The spray tank of a farm quadcopter is filled through a wide neck, and a gloved hand must open and close its cap many times a day.

Take the neck's mouth as datum. The neck has an outside thread of 70 mm diameter and 4 mm pitch, and its flange lies 19 mm below the mouth. A flat rubber ring, 69 × 56 × 2 mm, seals on the mouth and is squeezed to 1.6 mm. It must stay in the cap when the cap is off. A bought vent valve lets air in as the tank empties; it snaps into a 6 mm hole in a 3 mm wall and stands 1 mm proud.

The battery slides out 11 mm above the mouth. Expect pesticides, fertiliser and sun. We build 400 aircraft a year.

Polypropylene stands the chemicals and moulds well. The plain grade turns brittle in the sun and would crack, so the cap must be moulded in a UV-stabilised one. At 400 a year an unscrewing core would be hard to pay for, so the cap is moulded on a plain core and its thread is turned afterwards.

The floor is 3 mm thick, as the vent valve needs, with the 6 mm hole in its middle. With the squeezed ring, the top is 4.6 mm above the neck's mouth, or 5.6 mm with the valve, and the battery passes over it.

The cap is 17 mm high and ends 12.4 mm below the mouth, clear of the flange. That leaves 8 mm of thread, or two turns. Behind the thread a relief of 70.6 mm diameter and 6 mm length gives the turning tool its run-out, and it traps the rubber ring.

Eighteen ribs outside give a wet glove its grip. They taper, and the wall is drafted, so that the cap leaves the mould.

CAD program (OpenSCAD, mm):

```openscad
// Filler cap.

$fn = 180;

FILLER_D = 70;
FILLER_PITCH = 4;
THREAD_RELIEF = 1.5;                // pitches
FILLER_CAP_WALL = 3;
FILLER_CAP_H = 17;
FILLER_RIBS = 18;
VENT_D = 6;
CAP_RELIEF = 0.6;                   // behind a cap's thread; it also keeps the seal in
eps = 0.01;

// A screw cap, mouth at z = 0 and floor at the top, drafted and ribbed for the fingers.
module ribbed_cap(bore, wall, height, floor, vent, ribs) {
    r = bore / 2 + wall;
    taper = height * tan(1.2);
    difference() {
        union() {
            rotate_extrude()
                polygon([
                    [0, 0],
                    [r + taper / 2, 0],
                    [r - taper / 2, height - 1],
                    [r - taper / 2 - 1, height],
                    [0, height]
                ]);
            for (i = [0 : ribs - 1])
                rotate([0, 0, i * 360 / ribs])
                    translate([r - 0.4, 0, 0])
                        cylinder(h = height - 1.5, r1 = 1.5, r2 = 1.1, $fn = 48);
        }
        translate([0, 0, -eps])
            cylinder(h = height - floor + eps, d = bore);
        translate([0, 0, -eps])
            cylinder(h = height + 2 * eps, d = vent);
    }
}

floor_z = FILLER_CAP_H - FILLER_CAP_WALL;
relief_h = THREAD_RELIEF * FILLER_PITCH;

difference() {
    ribbed_cap(FILLER_D, FILLER_CAP_WALL, FILLER_CAP_H, FILLER_CAP_WALL, VENT_D, FILLER_RIBS);
    translate([0, 0, floor_z - relief_h])
        cylinder(h = relief_h, d = FILLER_D + CAP_RELIEF);
}
```
